Users of a twin-cylinder compressor must not touch its two finned heads, which discharge air far above 100 °C, yet the heat has to get out; one cover a year is needed for each of 30,000 machines. With the pump's middle and shaft axis as datum, the heads are centred 96 mm to left and right, measure 82 × 99 mm at the base, 110 mm up, and have fins to 152.5 mm; each offers two M4 threads, 36 mm either side of its centre, in seats 153.5 mm up. Two pipes join the heads within 26 mm of the shaft's plane, 17 mm filter necks leave each head's front at 132 mm, and a 16 mm elbow leaves the left end at that height, 18 mm behind the axis. A 12 mm test finger must stay out.

One cover over both heads and the pipes between them needs only four screws. It is injection-moulded in PA6-GF30 with 2 mm walls, because PP or ABS would soften this close to the heads. Its own temperature still has to be tested.

The inside clears the fins by 4.5 mm and the heads' bases by about 3.5 mm. Fields of 3.4 mm holes above each head let hot air rise, and are far too small for a finger.

The two necks and the elbow pass through round 20 mm holes centred on them, with 1.5 to 2 mm to spare all round. Slots that run out at the lower edge would let the cover drop over the elbow, but would leave about 12 mm open under each pipe, where a fingertip could reach the head. The holes take slides in an otherwise straight-pull tool. The elbow and the filters are screwed in after the cover, and must come out before it. The two outer rear corners are plain, about 3.5 mm from the head: bulges of 24 × 17 mm there would each leave 12 × 13 mm open from below.

Between the heads the cover has to be open from below, to drop over the two pipes, and a finger could come up there from the front or the rear. Two curtains, 98 mm wide, therefore hang from its front and rear walls to 68 mm above the shaft's axis. They end 8.4 mm from the motor, a 136 mm round on that axis, and stand 5.5 mm from the cylinder blocks at either side: both gaps are too narrow for the 12 mm finger. The cylinders' cooling air blows out between the curtains through two slots of 66 × 6 mm, 792 mm² in all. The gaps under and beside the curtains leave it about 2500 mm².

The screws sit in wells that reach down to the heads' seats. The side walls and the curtains taper by 1.2°, so the moulding leaves a straight-pull tool once the slides for the three holes are out.

The model, in FreeCAD:

```python
"""Heat shield."""

import math

import FreeCAD as App
import Part
from FreeCAD import Vector

CYLINDER_X = 96
LINK_Y = 18
SHIELD_LOW, SHIELD_TOP, SHIELD_SEAT, SHIELD_SCREW, MESH = 111.5, 159, 153.5, 36, 5.4
WALL = 2  # mouldings
PIPE_Z, PIPE_HOLE = 132, 20  # round holes, too tight for a finger beside the pipe
CURTAIN_LOW, CURTAIN_W = 68, 98  # just above the motor, and between the cylinder blocks
UP, DOWN = Vector(0, 0, 1), Vector(0, 0, -1)


def rect(w, h, r, centre):
    x, y = w / 2 - r, h / 2 - r
    corners = [(x, y, 0), (-x, y, 90), (-x, -y, 180), (x, -y, 270)]
    arcs = [Part.makeCircle(r, centre + Vector(cx, cy, 0), UP, a, a + 90) for cx, cy, a in corners]
    edges = []
    for arc, following in zip(arcs, arcs[1:] + arcs[:1]):
        edges += [arc, Part.makeLine(arc.Vertexes[-1].Point, following.Vertexes[0].Point)]
    return Part.Wire(edges)


def boss(w, h, r, origin, height, draft, facing=UP):
    """Extrudes a rounded rectangle from its origin, narrowing by the draft."""
    origin = Vector(*origin)
    d = height * math.tan(math.radians(draft))
    end = rect(w - 2 * d, h - 2 * d, r - d, origin + facing * height)
    return Part.makeLoft([rect(w, h, r, origin), end], True, True)


def shield_body(inset=0):
    """The outside of the heat shield, or the room that lies inset inside it."""
    pads = [(110, 72, 4, 0, 0, 150)]
    for s in (1, -1):
        x = s * CYLINDER_X
        pads += [(93, 111, 5, x, 0, SHIELD_TOP), (96, 26, 5, x, -44, 148), (20, 13, 3, x + s * 41, 0, 149)]
    bosses = []
    for w, h, r, x, y, top in pads:
        outline = (w - 2 * inset, h - 2 * inset, max(r - inset, 1.5))
        bosses.append(boss(*outline, (x, y, SHIELD_LOW), top - inset - SHIELD_LOW, 1.2))
    body = bosses[0].multiFuse(bosses[1:]).removeSplitter()
    if not inset:  # a rim round each field of holes
        for x in (CYLINDER_X, -CYLINDER_X):
            body = body.fuse(boss(88, 106, 4, (x, 0, SHIELD_TOP), 1, 10))
            body = body.cut(boss(82, 100, 2, (x, 0, SHIELD_TOP + 1), 1, 10, DOWN))
    body = body.cut(boss(56 + 2 * inset, 24 + 2 * inset, 10 + inset, (0, 0, 151), 5 + inset, 10, DOWN))
    depth = SHIELD_TOP + 1 - SHIELD_SEAT - WALL + inset
    for x in SHIELD_SCREWS:  # wells for the screws
        if inset:
            x += 3 if x % (2 * CYLINDER_X) > CYLINDER_X else -3
            well = boss(19, 13.4, 5, (x, 0, SHIELD_TOP + 1), depth, 2, DOWN)
        else:
            r = 9.4 / 2
            well = Part.makeCone(r, r - depth * math.tan(math.radians(2)), depth, Vector(x, 0, SHIELD_TOP + 1), DOWN)
        body = body.cut(well)
    return body.removeSplitter()


SHIELD_SCREWS = [s * CYLINDER_X + x for s in (1, -1) for x in (SHIELD_SCREW, -SHIELD_SCREW)]

part = shield_body().cut(shield_body(WALL))

for s in (1, -1):  # curtains keep fingers out between the heads; they carry on the walls' taper
    curtain = [(s * y, z) for y, z in ((34, SHIELD_LOW), (36, SHIELD_LOW), (36.9, CURTAIN_LOW), (34.9, CURTAIN_LOW))]
    points = [Vector(-CURTAIN_W / 2, y, z) for y, z in curtain]
    part = part.fuse(Part.Face(Part.makePolygon(points + points[:1])).extrude(Vector(CURTAIN_W, 0, 0)))
part = part.removeSplitter()

for x in (CYLINDER_X, -CYLINDER_X):  # for the filters
    part = part.cut(Part.makeCylinder(PIPE_HOLE / 2, 10, Vector(x, -50, PIPE_Z), Vector(0, -1, 0)))
part = part.cut(Part.makeCylinder(PIPE_HOLE / 2, 6, Vector(-144, LINK_Y, PIPE_Z), Vector(1, 0, 0)))  # for the elbow, fitted after the cover

mesh = [((i + j % 2 / 2) * MESH, j * MESH * 0.87) for j in range(-10, 11) for i in range(-7, 8 - j % 2)]
holes = [(s * CYLINDER_X + x, y) for x, y in mesh for s in (1, -1) if abs(x) < 28 or abs(y) > 9]
part = part.cut([Part.makeCylinder(3.4 / 2, 6, Vector(x, y, SHIELD_SEAT)) for x, y in holes])
part = part.cut([Part.makeCylinder(4.5 / 2, 6, Vector(x, 0, SHIELD_SEAT)) for x in SHIELD_SCREWS])

result = part.removeSplitter()
Part.show(result)
```
